- Turns the drive through a right angle in a small gearmotor and passes it to the next gear.
- Datum: the motor's axis is z = 0; this gear's axis is z and crosses it.
- Driver: 8-tooth pinion, module 0.5, 20 degrees, profile shift +0.3, lying 5.65 to 9.65 from this gear's axis. The ratio here is 3:1.
- Driven: 36-tooth gear, module 0.5, shift -0.3, on a parallel axis 11.25 away, from z = -1 to 0.9.
- Runs on a fixed 2 mm steel pin, between a seat at z = -4.15 and another gear's back at z = 3.3.
- Up to 3200 rpm; 5 N mm when the motor stalls.
- Greased and enclosed. 20,000 a year.

Centres of 11.25 with a 36-tooth wheel leave 9 teeth for this gear's own pinion; 3:1 from 8 teeth asks for 24 on the face. Both sets are moulded as one piece in acetal, which runs on greased steel without a bush.

The face teeth lie between radii of 5.9 and 7.3. Inside 5.64 there is no involute to mesh with, and at 7.3 the pressure angle has already grown to 39 degrees. The flanks follow that change only in part: they lean 17 degrees at the inner end, as the mesh asks, but 31 at the outer, where the feet are narrowed to keep a gap between the teeth. The tooth tips stay 0.7 below the 36-tooth gear.

A shift of +0.3 thickens the roots of the 9 teeth and leaves 0.7 mm of wall over the 2.1 bore. These teeth run 0.5 past the driven gear, so end float doesn't cost face width. Above them a plain hub of 3.5 reaches to 0.15 below the next gear and keeps the two apart.

The model, in build123d:

```python
"""Crown gear. Face teeth for the motor's pinion round a spur pinion; their pressure angle grows outward. Here z = 0 is the gear's back, 4 below the motor's axis."""

from math import acos, cos, degrees, pi, radians, sin, tan
from build123d import *

ON_BASE = (Align.CENTER, Align.CENTER, Align.MIN)
CASE_W = 18.6
PIN_RUN = 2.1
MODULE, PRESSURE, ADDENDUM, DEDENDUM, BACKLASH, SHIFT = 0.5, radians(20), 0.95, 1.25, 0.1, 0.3
MOTOR_TEETH = 8
CROWN_TEETH = 24
CROWN_PINION = 9
END_PLAY = 0.15
CROWN_Z = -4
SECOND_Z = -1
THIRD_Z = 3.3
GEAR_T = 1.9
CROWN_RING = (5.9, 7.3)


def polar(r, angle):
    return (r * cos(radians(angle)), r * sin(radians(angle)))


def spur_teeth(teeth, shift=0):
    """An involute wheel with a tooth on +x."""
    pitch_r = MODULE * teeth / 2
    base_r, tip_r, root_r = pitch_r * cos(PRESSURE), pitch_r + MODULE * (ADDENDUM + shift), pitch_r - MODULE * (DEDENDUM - shift)
    foot_r = max(base_r, root_r)

    def half_tooth(r):
        roll = acos(min(base_r / r, 1))
        return degrees((pi / 2 + 2 * shift * tan(PRESSURE)) / teeth - BACKLASH / 4 / pitch_r + tan(PRESSURE) - PRESSURE - tan(roll) + roll)

    with BuildSketch() as wheel:
        with BuildLine():
            for k in range(teeth):
                at, step = 360 * k / teeth, 360 / teeth
                for hand in (-1, 1):
                    ThreePointArc(*(polar(r, at + hand * half_tooth(r)) for r in (foot_r, (foot_r + tip_r) / 2, tip_r)))
                    if foot_r > root_r:
                        Line(*(polar(r, at + hand * half_tooth(foot_r)) for r in (root_r, foot_r)))
                Line(polar(tip_r, at - half_tooth(tip_r)), polar(tip_r, at + half_tooth(tip_r)))
                Line(polar(root_r, at + half_tooth(foot_r)), polar(root_r, at + step - half_tooth(foot_r)))
        make_face()
    return wheel.sketch


ratio = CROWN_TEETH / MOTOR_TEETH
pinion_r = MODULE * MOTOR_TEETH / 2
datum = -CROWN_Z - pinion_r - SHIFT * MODULE
root, tip = datum - DEDENDUM * MODULE, datum + ADDENDUM * MODULE
with BuildPart() as tooth:
    for r in CROWN_RING:
        lean, rolling_r = acos(pinion_r * cos(PRESSURE) * ratio / r), r / ratio
        half_pinion = (pi / 2 + 2 * SHIFT * tan(PRESSURE)) / MOTOR_TEETH + tan(PRESSURE) - PRESSURE - tan(lean) + lean
        half = rolling_r * (pi / MOTOR_TEETH - half_pinion) - BACKLASH / 2
        widths = [(min(max(half - (z + CROWN_Z + rolling_r) * tan(lean), 0.08), 0.8 * pi * r / CROWN_TEETH), z) for z in (root - 0.05, tip)]
        with BuildSketch(Plane.YZ.offset(r)):
            Polygon(*widths, *((-w, z) for w, z in reversed(widths)), align=None)
    loft(ruled=True)
with BuildPart() as gear:
    Cylinder(CROWN_RING[1] + 0.2, root, align=ON_BASE)
    with PolarLocations(0, CROWN_TEETH):
        add(tooth.part)
    extrude(spur_teeth(CROWN_PINION, SHIFT), SECOND_Z + GEAR_T + 0.5 - CROWN_Z, dir=(0, 0, 1))
    Cylinder(1.75, THIRD_Z - END_PLAY - CROWN_Z, align=ON_BASE)
    with Locations(Plane.XY.reverse()):
        CounterSinkHole(PIN_RUN / 2, PIN_RUN / 2 + 0.3, CASE_W, 90)

result = gear.part
```
